A 60 mm round tube mast with a 54 mm bore stands on a driverless truck's roof plate, and this part joins the two. From the mast's axis, the roof plate has M10 threads at ±65 across and ±23 lengthwise, a 46 mm cable hole in the middle, and its rear edge 39 behind. Three aerials with M12 x 1 studs, 12 long, stand at 135 left, 135 right and 165 right, all 12 forward, above 16 mm holes for their leads. The plastic cover, 4 thick, lies on the same roof. It has a slot 412 wide that begins 41 in front of the axis and is open to the rear, which this part should fill without touching, since the cover slides off forward. Someone may lean on the mast with 500 N, 740 above the part. 500 a year.

The cover's slot gives the outline. A plate 408 x 78 leaves 2 mm to the cover at the sides and in front, and ends level with the roof at the rear. Its corners are rounded by 6.

Leaning gives 500 N x 0.74 m = 370 N·m. Lengthwise the screws are only 46 apart, so each of the loaded pair takes 370 / 0.046 / 2 = 4.0 kN, which is little for an M10.

I choose 12 mm S355, laser-cut. It makes a stiff base to weld the tube to, and gives the aerials' studs thread over their full length, so they need no nuts underneath.

The cable hole is 46, like the roof's, and so smaller than the tube's 54 mm bore. The tube's whole end therefore stands on steel, with 4 mm to spare inside. Edges are broken by 0.3, as hands meet them when the mast is lifted on.

CAD program (CadQuery, mm):

```python
"""Mast foot."""

import cadquery as cq

PLATE = 12
EDGE_BREAK = 0.3  # on the cut edges that a hand meets, where the piece isn't tumbled
CLEAR = {3: 3.4, 4: 4.5, 5: 5.5, 6: 6.6, 8: 9, 10: 11, 12: 13.5}
BACK_Y = 175
ROOF_HALF = 204
MAST_Y = 136
MAST_SCREWS = (130, 46)
MAST_WAY = 46
AERIALS_X, AERIAL_Y = (-135, 135, 165), 124


def make_mast_foot():
    return (
        cq.Workplane("XY")
        .box(2 * ROOF_HALF, 2 * (BACK_Y - MAST_Y), PLATE, centered=(True, True, False))
        .edges("|Z")
        .fillet(6)
        .faces("<Z or >Z")
        .edges()
        .chamfer(EDGE_BREAK)
        .faces(">Z")
        .workplane(origin=(0, 0, PLATE))
        .hole(MAST_WAY)
        .rarray(*MAST_SCREWS, 2, 2)
        .hole(CLEAR[10])
        .pushPoints([(x, AERIAL_Y - MAST_Y) for x in AERIALS_X])
        .hole(12)
    )


result = make_mast_foot()
```
